This cross-beam joins the frame of a tractor-mounted sprayer to the tractor's two lower links. Measured from the machine's centre line and the beam's axis, a 60 mm square frame rail meets it from behind at 350 mm on each side, with the rail's axis 20 mm below the beam's, a 60 mm post stands on it there, and three 15 mm hitch lugs a side are welded on at 405, 475 and 545 mm, with their pin 125 mm ahead of the axis. At each pin the link pushes with 4.8 kN upward and 4.8 kN fore and aft, three times that on rough tracks, at worst 510 mm from the centre; the beam, its two ends closed by push-in plugs, lives in mud and spray, and 120 are needed a year.

The links push 160 mm outboard of the rails and 125 mm ahead of the axis, so the beam is bent both ways and twisted. A closed square section suits all three.

I take S355 hollow section, 100 × 100 × 8 mm. At three times the load each direction gives 14.4 kN × 0.16 m = 2.3 kN m. On a section modulus of 79 cm³ the two add up to at most 59 MPa at a corner. The twist of 14.4 kN × 0.125 m adds about 13 MPa of shear. That leaves ample room for weld notches and misuse.

The flat faces give the lugs long welds. The length is 1,130 mm: the outermost lug ends at 552.5 mm, which leaves 12.5 mm beyond it for the weld. The beam is sawn square and has no holes, so nothing weakens it between rail and lugs.

The model, in build123d:

```python
"""Hitch beam.

It runs along z from its left end, with its axis at x = y = 0; x is forward and y is up.
The machine's centre line crosses it at z = 565.
"""

from collections import namedtuple
from build123d import *

X, Y, Z = Vector(1, 0, 0), Vector(0, 1, 0), Vector(0, 0, 1)
CUT = Mode.SUBTRACT
Section = namedtuple("Section", "w h wall r")
Tube = namedtuple("Tube", "section length bores", defaults=[()])
Bore = namedtuple("Bore", "at along d depth pitch thread", defaults=[0, 0])
M6 = (6, 1)
M8 = (8, 1.25)
G14 = (13.16, 1.337)
CLEAR = {4: 4.5, 5: 5.5, 6: 6.6, 8: 9, 10: 11, 12: 13.5}
WELD_NUT = {6: (11, 5, 8), 8: (14, 6.5, 10.5)}  # DIN 929: across flats, height, hole for the collar
VENT_D = 6
FRAME_TUBE, BEAM_TUBE, POST_TUBE = Section(60, 60, 5, 7.5), Section(100, 100, 8, 12), Section(40, 60, 4, 6)
BAR_TUBE, SLEEVE_TUBE, CORNER_TUBE = Section(40, 40, 4, 5), Section(50, 50, 4, 6), Section(60, 60, 8, 12)
WIRE_TUBE, HEADER_TUBE = Section(60, 20, 2, 3), Section(60, 60, 6, 8)
RAIL_X = 350
TOP_Z = 785
REAR_Y = 60
FRONT_Y = 950
HALF, BEAM_HALF = FRAME_TUBE.w / 2, BEAM_TUBE.w / 2
SIDE_X, FRAME_TOP, POST_FOOT = RAIL_X + HALF, TOP_Z + HALF, 280
HITCH_Z, TOP_BEAM_Z, HITCH_BEAM_L = 400, FRAME_TOP - BEAM_HALF, 1130
BEARER_YS = (280, 790)
BEARER_L = 1180
GUARD_BOLT_ZS = (500, 670)
FRONT_BOLT_ZS = (490, 680)
TOP_GUARDS = {"Rear": (REAR_Y + HALF, BEARER_YS[0] - HALF), "Front": (BEARER_YS[1] + HALF, FRONT_Y - BEAM_HALF)}
TOP_BOLT_YS = {name: (start + 18, end - 18) for name, (start, end) in TOP_GUARDS.items()}
LEG_X = 584.5
LEG_ZS = (206, 960)
SLEEVE_ZS = (335, 525)
LEG_PIN_Z = 470
LEG_DROP = 180
LEG_SETTINGS = (-LEG_DROP, -LEG_DROP / 2, 0)
LEG_PIN_HOLE = 12.2
LEG_STOP_D = 8
REAR_LEG_L, REAR_PIN_Z, REAR_STOP_Z = 420, 320, 300
REAR_SETTINGS = (*[drop + LEG_ZS[0] - POST_FOOT for drop in LEG_SETTINGS[:2]], 0)
TANK_W = 1080
BAND_T = 3
STUD_X = TANK_W / 2 + BAND_T + M8[0] / 2
MOUNT_X = 52
MOUNT_ZS = (TOP_Z, 1036)
MOUNT_D = 24
SOCKET_XS = (8, 330)
SET_SCREW_XS = (125, 175)
STOP_X = 290
GREASE_X = 250
NOZZLE_PITCH = 127
LEAD_RISE = 30
LEAD_HOLE = 5
SPLICE_HOLE = 25  # in the wireway's front, opposite each lead
STUB_D = 32
STUB_STEP = 5
TONGUE = (-62, 40)
UPPER_FIRST = 83
BOTTOM_FIRST = -511
Bar = namedtuple("Bar", "nozzles tube stubs straps brackets valve pipe wireway shield")
BARS = {
    "Middle": Bar(7, (-66, 796), (15, 255, 715), (225, 495, 745), (137, 452, 662), 85, (45, 755), (-45, 820), (-70, 810, 238)),
    "Upper": Bar(7, (TONGUE[1] - UPPER_FIRST, 786), (55,), (62, 388, 733), (137, 347, 557), 85, (45, 755), (-45, 820), (-40, 810, 203)),
    "Bottom": Bar(4, (-34, -BOTTOM_FIRST - TONGUE[1]), (305,), (2, 388), (72, 282), 20, (-20, 375), (-45, 435), (-45, 455, 198)),
}
PORT_BORE = 42
HEADER_L = 150
RELIEF_AT = 75
BOX_EAR_X = 119
SUPPLY_AT = (480, TOP_Z)
GAUGE_X = -220


def wall_hole(section, z, way, d, pitch=0, across=0):
    """A hole through the wall of a tube that faces way."""
    half = section.w / 2 if abs(way.X) else section.h / 2
    return Bore(way * half + Z.cross(way) * across + Z * z, -way, d, section.wall + 1, pitch)


def cross_hole(section, z, d, way=Y):
    """A hole through both walls of a tube."""
    width = section.w if abs(way.X) else section.h
    return Bore(way * width / 2 + Z * z, -way, d, width + 1)


def manifold_tube(bar, hand):
    """hand is 1 for the right boom and -1 for the left; the rear face is the tube's -y."""
    start, end = bar.tube
    ports = [wall_hole(BAR_TUBE, k * NOZZLE_PITCH - start, X * hand, *G14) for k in range(bar.nozzles)]
    return Tube(BAR_TUBE, end - start, ports + [wall_hole(BAR_TUBE, z - start, -Y, STUB_D - STUB_STEP) for z in bar.stubs])


def wireway_tube(bar):
    start, end = bar.wireway
    return Tube(WIRE_TUBE, end - start, [wall_hole(WIRE_TUBE, k * NOZZLE_PITCH + LEAD_RISE - start, way, d)
                                         for way, d in ((-Y, LEAD_HOLE), (Y, SPLICE_HOLE)) for k in range(bar.nozzles)])


def vent(section, z=40):
    return wall_hole(section, z, -Y, VENT_D)


CROSS_L, RAIL_L = 2 * (RAIL_X - HALF), FRONT_Y - BEAM_HALF - REAR_Y - HALF
FRONT_POST_Z = HITCH_Z + BEAM_HALF
LEG_STOP_Z = SLEEVE_ZS[1] + LEG_DROP + LEG_STOP_D / 2
GAUGE_BOLT_XS = (GAUGE_X - 70, GAUGE_X + 70)
SUPPLY_EARS = [(SUPPLY_AT[0] + s * BOX_EAR_X, SUPPLY_AT[1]) for s in (-1, 1)]
TUBES = {
    "Side rail": Tube(FRAME_TUBE, RAIL_L, [vent(FRAME_TUBE)]),
    "Top rail": Tube(FRAME_TUBE, RAIL_L,
                     [*[wall_hole(FRAME_TUBE, y - REAR_Y - HALF, Y, *M6) for ys in TOP_BOLT_YS.values() for y in ys],
                      *[wall_hole(FRAME_TUBE, y - REAR_Y - HALF, w, *M6) for y, _ in SUPPLY_EARS for w in (X, -X)]]),
    "Cross tube": Tube(FRAME_TUBE, CROSS_L, [vent(FRAME_TUBE)]),
    "Top cross tube": Tube(FRAME_TUBE, CROSS_L, [cross_hole(FRAME_TUBE, CROSS_L / 2 + s * MOUNT_X, MOUNT_D + 0.2) for s in (-1, 1)]),
    "Rear post": Tube(CORNER_TUBE, FRAME_TOP - POST_FOOT,
                      [*[wall_hole(CORNER_TUBE, z - POST_FOOT, w, *M6) for z in GUARD_BOLT_ZS for w in (X, -X)],
                       cross_hole(CORNER_TUBE, REAR_PIN_Z - POST_FOOT, LEG_PIN_HOLE, X),
                       wall_hole(CORNER_TUBE, REAR_STOP_Z - POST_FOOT, Y, *M8)]),
    "Front post": Tube(CORNER_TUBE, TOP_BEAM_Z - BEAM_HALF - FRONT_POST_Z,
                       [wall_hole(CORNER_TUBE, z - FRONT_POST_Z, w, *M6)
                        for zs, w in ((GUARD_BOLT_ZS, X), (GUARD_BOLT_ZS, -X), (FRONT_BOLT_ZS, Y)) for z in zs]),
    "Hitch beam": Tube(BEAM_TUBE, HITCH_BEAM_L),
    "Top beam": Tube(BEAM_TUBE, 2 * SIDE_X, [wall_hole(BEAM_TUBE, SIDE_X + x, Y, *M6) for x in GAUGE_BOLT_XS]),
    "Tank bearer": Tube(FRAME_TUBE, BEARER_L, [cross_hole(FRAME_TUBE, BEARER_L / 2 + s * STUD_X, CLEAR[8]) for s in (-1, 1)]),
    "Tray rail": Tube(FRAME_TUBE, BEARER_YS[1] - BEARER_YS[0] - FRAME_TUBE.w, [wall_hole(FRAME_TUBE, 40, X, VENT_D)]),
    "Boom post": Tube(POST_TUBE, 255, [cross_hole(POST_TUBE, MOUNT_ZS[1] - FRAME_TOP, MOUNT_D + 0.2)]),
    "Outrigger": Tube(POST_TUBE, LEG_X - SLEEVE_TUBE.w / 2 - SIDE_X, [vent(POST_TUBE)]),
    "Leg sleeve": Tube(SLEEVE_TUBE, SLEEVE_ZS[1] - SLEEVE_ZS[0], [cross_hole(SLEEVE_TUBE, LEG_PIN_Z - SLEEVE_ZS[0], LEG_PIN_HOLE)]),
    "Parking leg": Tube(BAR_TUBE, LEG_ZS[1] - LEG_ZS[0],
                        [*[cross_hole(BAR_TUBE, LEG_PIN_Z - LEG_ZS[0] - s, LEG_PIN_HOLE) for s in LEG_SETTINGS],
                         cross_hole(BAR_TUBE, LEG_STOP_Z - LEG_ZS[0], LEG_STOP_D)]),
    "Rear leg": Tube(BAR_TUBE, REAR_LEG_L, [cross_hole(BAR_TUBE, REAR_PIN_Z - POST_FOOT - s, LEG_PIN_HOLE) for s in REAR_SETTINGS]),
    "Socket": Tube(SLEEVE_TUBE, SOCKET_XS[1] - SOCKET_XS[0],
                   [*[wall_hole(SLEEVE_TUBE, x - SOCKET_XS[0], X, CLEAR[10]) for x in SET_SCREW_XS],
                    wall_hole(SLEEVE_TUBE, STOP_X - SOCKET_XS[0], X, WELD_NUT[8][2]),
                    *[wall_hole(SLEEVE_TUBE, GREASE_X - SOCKET_XS[0], w, *M6) for w in (Y, -Y)]]),
    "Air header": Tube(HEADER_TUBE, HEADER_L,
                       [wall_hole(HEADER_TUBE, HEADER_L / 2, Y, PORT_BORE), wall_hole(HEADER_TUBE, RELIEF_AT, -X, 28)]),
    "Long wireway": wireway_tube(BARS["Middle"]),
    "Short wireway": wireway_tube(BARS["Bottom"]),
    **{f"{name} manifold {side}": manifold_tube(bar, hand) for name, bar in BARS.items() for side, hand in (("right", 1), ("left", -1))},
}


def rod(d, a, b, mode=Mode.ADD, d_end=None):
    """A cylinder, or with d_end a cone, from point a to point b."""
    a, b = Vector(a), Vector(b)
    foot = (Align.CENTER, Align.CENTER, Align.MIN)
    with Locations(Plane(a, z_dir=b - a)):
        if d_end is None:
            Cylinder(d / 2, (b - a).length, align=foot, mode=mode)
        else:
            Cone(d / 2, d_end / 2, (b - a).length, align=foot, mode=mode)


def tap_drill(d, pitch):
    return round(d - pitch, 1)


def drill(bores):
    for bore in bores:
        start, way = Vector(bore.at), Vector(bore.along)
        rod(bore.d, start - way, start + way * (bore.thread or bore.depth), CUT)
        if bore.thread:
            core, floor = tap_drill(bore.d, bore.pitch), start + way * bore.depth
            rod(core, start, floor, CUT)
            rod(core, floor, floor + way * 0.3 * core, CUT, 0)


tube = TUBES["Hitch beam"]

w, h, wall, r = tube.section
with BuildPart() as piece:
    with BuildSketch():
        RectangleRounded(w, h, r)
        RectangleRounded(w - 2 * wall, h - 2 * wall, r - wall, mode=CUT)
    extrude(amount=tube.length)
    drill(tube.bores)

result = piece.part
```
